- Bright, metallic-looking trim ring on top of a toy quadcopter's white plastic hull. It frames a round, slightly domed crown.
- Datum: the floor of the ring-shaped channel round the crown, and the crown's axis.
- Inner side of the channel: the crown's edge, 41.9 mm across at the floor and 41.8 mm at its top, 1.9 mm up. This edge centres the ring.
- Outer side of the channel: 47.4 mm across at the floor. Both bottom corners have 0.3 mm radii.
- The floor is 0.9 mm thick, with four 2.0 mm through holes on a 22.3 mm radius, 90° apart. At least 3 mm is free below it.
- No load but handling and crashes. It must not turn or come off, and nothing may mar its visible face.
- 100,000 a year.

The ring has to look like metal, weigh little and sit down fully in its channel. I mould it in ABS, which takes chrome well, and plate it.

It is 42 mm inside and 47.2 mm outside, so the crown centres it and the outer side stays free. At the inner edge it stands 2 mm high, about flush with the crown's edge, and its top curves down outward to 1.2 mm. Both bottom edges have 0.3 mm chamfers, otherwise they would ride on the channel's radii.

Four 1.6 mm pegs, 1.8 mm long, enter the 2.0 mm holes. With 0.2 mm of room all round they only stop the ring turning and don't fight the crown over its centre. A two-part epoxy or acrylic glue holds it, since solvent cement can't bite through the chrome.

The pegs reach 0.9 mm past the channel's floor and end free inside the hull. The gate goes on the end of one, where its stub touches nothing and can't be seen.

CAD program (CadQuery, mm):

```python
"""Top ring. Z is the crown's axis, and the channel's floor lies at z = 11.7 (RING_SEAT)."""

import cadquery as cq

ARM_ANGLES = (45, 135, 225, 315)
ROOT_CORNER = 0.3
BAND_PEG = 1.6
RING_IN, RING_OUT, RING_SEAT, RING_TOP = 21, 23.6, 11.7, 13.7
RING_PEG = ((RING_IN + RING_OUT) / 2, 0)
RING_PEG_END = RING_SEAT - 1.8


def make_top_ring():
    ring = (
        cq.Workplane("XZ")
        .moveTo(RING_IN + 0.1, RING_TOP)
        .lineTo(RING_IN, RING_SEAT)
        .lineTo(RING_OUT, RING_SEAT)
        .lineTo(RING_OUT - 0.05, RING_TOP - 0.8)
        .radiusArc((RING_IN + 0.1, RING_TOP), -3)
        .close()
        .revolve(360, (0, 0, 0), (0, 1, 0))
        .faces("<Z")
        .edges()
        .chamfer(ROOT_CORNER)
    )
    pegs = (
        cq.Workplane("XY", origin=(0, 0, RING_PEG_END))
        .polarArray(RING_PEG[0], ARM_ANGLES[0], 360, len(ARM_ANGLES))
        .circle(BAND_PEG / 2)
        .extrude(RING_SEAT - RING_PEG_END)
    )
    return ring.union(pegs)


result = make_top_ring()
```
